We need the rigid middle of a small driven wheel, 1,200 a year. A soft tread will be moulded round it afterwards to an outside diameter of 41 mm, and needs at least 3 mm of depth everywhere to grip.

From the wheel's middle plane, the core has 5 mm to each side. It slides by hand onto a metal hexagon, 12.7 mm across flats, and rests between a 15.5 mm round flange on one side and a retaining ring on the other. Either face may go on first.

The drive stalls at 0.09 N m, the floor pushes up with up to 14 N, and a crash brings 50 N from the side. The tread must not creep round or peel off sideways. Light wheels help the robot accelerate.

PP is light, and at this number a small two-part mould pays. The mould parts in the middle plane, so both faces are alike. The drum and the recesses have 1 degree of draft and the bore 0.6 degrees; the rib's edge and notches, only 1 mm deep in each half of the mould, have none.

The bore is 12.9 mm across flats, with a lead-in at both ends, and slides on by hand. A ring-shaped recess in each face, from 19.5 to 26 mm in diameter, leaves a 2.5 mm web. The rim outside it is also about 2.5 mm thick, and 2.3 mm remains at the hexagon's corners. The walls don't cool quite evenly: the hexagon's flats have 3.3 mm behind them and the rim is 4 mm thick under the rib, so these places set last and decide the time in the mould. The solid ring inside the recess bears on the flange.

The drum is 31 mm across at the faces. A rib in the middle, 34 mm in diameter and 2 mm wide, keeps the tread from sliding off sideways. Twelve notches, 3 mm wide and 1 mm deep, stop it from creeping round. Over the rib 3.5 mm is left for the tread. The gate sits on the rib too, where the tread hides it.

The part in FreeCAD (millimetres):

```python
"""Wheel core."""

import math

import FreeCAD as App
import Part
from FreeCAD import Vector

WHEEL_W = 10
CORE_D, RECESS_OUTER, RECESS_INNER, CORE_WEB = 31, 26, 19.5, 2.5
RIB_D, RIB_W, RIB_NOTCHES, RIB_NOTCH_W = 34, 2, 12, 3  # keys the tread
DRAFT, MOULD_FILLET = 1, 0.35
HEX_AF, HEX_PLAY = 12.7, 0.2  # half-inch hexagon drive

ORIGIN, Z_AXIS = Vector(0, 0, 0), Vector(0, 0, 1)


def rounded_outline(corners):
    """A face in the XZ plane through corners (x, z, radius)."""
    points = [Vector(x, 0, z) for x, z, r in corners]
    edges = []
    arcs = []
    for i, (x, z, r) in enumerate(corners):
        p = points[i]
        if not r:
            arcs.append((p, None, p))
            continue
        to_last = (points[i - 1] - p).normalize()
        to_next = (points[(i + 1) % len(points)] - p).normalize()
        half_angle = to_last.getAngle(to_next) / 2
        inward = (to_last + to_next).normalize()
        length = r / math.tan(half_angle)
        middle = p + inward * (r / math.sin(half_angle) - r)
        arcs.append((p + to_last * length, middle, p + to_next * length))
    for i, (start, middle, end) in enumerate(arcs):
        edges.append(Part.LineSegment(arcs[i - 1][2], start).toShape())
        if middle:
            edges.append(Part.Arc(start, middle, end).toShape())
    return Part.Face(Part.Wire(edges))


def core_rim():
    """All of the core that the tread lies on: a drum with draft to both sides, and the notched rib."""
    root = CORE_D / 2 + math.tan(math.radians(DRAFT)) * (WHEEL_W - RIB_W) / 2
    half = [(0, WHEEL_W / 2, 0), (CORE_D / 2, WHEEL_W / 2, 0), (root, RIB_W / 2, MOULD_FILLET), (RIB_D / 2, RIB_W / 2, 0)]
    outline = rounded_outline([(x, -z, r) for x, z, r in half] + half[::-1])
    # turned so that the seam falls in a notch and leaves the rib's faces whole
    rim = outline.revolve(ORIGIN, Z_AXIS, 360).rotated(ORIGIN, Z_AXIS, 180 / RIB_NOTCHES)

    depth = RIB_D - CORE_D - 1
    notch = Part.makeBox(depth, RIB_NOTCH_W, 2 * RIB_W, Vector((RIB_D - depth) / 2, -RIB_NOTCH_W / 2, -RIB_W))
    notch = notch.makeFillet(MOULD_FILLET, [e for e in notch.Edges if e.BoundBox.ZLength > RIB_W])
    return rim.cut([notch.rotated(ORIGIN, Z_AXIS, (i + 0.5) * 360 / RIB_NOTCHES) for i in range(RIB_NOTCHES)])


lean = math.tan(math.radians(DRAFT)) * (WHEEL_W - CORE_WEB) / 2
recess = rounded_outline([
    (RECESS_INNER / 2, WHEEL_W / 2, 0),
    (RECESS_INNER / 2 + lean, CORE_WEB / 2, 1),
    (RECESS_OUTER / 2 - lean, CORE_WEB / 2, 1),
    (RECESS_OUTER / 2, WHEEL_W / 2, 0),
]).revolve(ORIGIN, Z_AXIS, 360)
core = core_rim().cut([recess, recess.mirror(ORIGIN, Z_AXIS)])

# the hexagon opens to both faces, and ends in a lead-in
sections = []
for height, wider in (
    (-WHEEL_W / 2, 0.3),
    (-WHEEL_W / 2 + 0.4, 0.05),
    (0, 0),
    (WHEEL_W / 2 - 0.4, 0.05),
    (WHEEL_W / 2, 0.3),
):
    radius = ((HEX_AF + HEX_PLAY) / 2 + wider) / math.cos(math.radians(30))
    corners = [
        Vector(radius * math.cos(math.radians(a)), radius * math.sin(math.radians(a)), height)
        for a in range(0, 360, 60)
    ]
    sections.append(Part.makePolygon(corners + corners[:1]))
core = core.cut(Part.makeLoft(sections, True, True))

result = core
Part.show(result)
```
